Each finger of a needle robot plugs into a ram and must return to the same place every time, without play. This spigot locates it. Datum is the back face of the finger's aluminium coupling block, with the ram's front face close behind. The block is 10.5 mm thick, and the spigot is fixed in it. The ram has room for a bronze bush 11 mm across and 15 mm deep, which will be reamed to match the spigot. A separate pin stops rotation, and a 35 N spring, 13 mm to one side of the spigot, pulls the finger home. The worst load is 17 N sideways at the finger's tip, 108.5 mm ahead of the datum. It must pull out by hand, and it goes through steam sterilising. 40 a year.

A cylindrical spigot needs clearance to slide, and that play would grow along the finger. A taper closes without any. I choose 7:24, a half angle of 8.3°, steep enough to let go by hand.

It starts at 9 mm, which leaves a wall of 1 mm in the 11 mm bush, and runs 14.5 mm. It begins 0.2 mm from the shoulder, so the taper seats before the block can touch the ram. Whether 35 N keeps it seated under the full side load is to be tested.

The shank is 6.03 mm, pressed 8 mm into the block up to the shoulder. It is the weakest section: the side load bends it with 17 x 108.5 = 1,845 N mm, and the spring beside it can add 35 x 13 = 455 N mm. Together they give 2,300 / 21.5 = 107 MPa. I turn the spigot from tempered 420 stainless with a yield of 650 MPa, hard enough against wear from daily changes.

The model, in build123d:

```python
"""Taper spigot."""

from functools import cache
from build123d import *

COUPLING_GAP = 0.2
TAPER = 7 / 24
TAPER_D = 9
TAPER_L = 14.5
TAPER_SHANK = 6
COUPLING_PIN_SEAT = 8


def outline(plane, *points):
    """Sketch through points; a third figure is the radius of the arc that leads to that point."""
    with BuildSketch(plane) as sketch:
        with BuildLine():
            for a, b in zip(points, points[1:] + points[:1]):
                RadiusArc(a[:2], b[:2], b[2]) if len(b) > 2 else Line(a[:2], b[:2])
        make_face()
    return sketch.sketch


def half_section(*points):
    """Sketch of a turned piece: (radius, z)."""
    return outline(Plane.XZ, *points)


@cache
def make_taper_spigot():
    """Its shoulder, z = 0, meets the coupling block."""
    shank, tip, end = TAPER_SHANK / 2 + 0.015, (TAPER_D - TAPER * TAPER_L) / 2, COUPLING_GAP + TAPER_L
    with BuildPart() as spigot:
        revolve(half_section((0, -COUPLING_PIN_SEAT), (shank - 0.3, -COUPLING_PIN_SEAT), (shank, 0.8 - COUPLING_PIN_SEAT), (shank, 0), (TAPER_D / 2, 0), (TAPER_D / 2, COUPLING_GAP),
                             (tip + TAPER / 4, end - 0.5), (tip - 0.4, end), (0, end)))
    return spigot.part


result = make_taper_spigot()
```
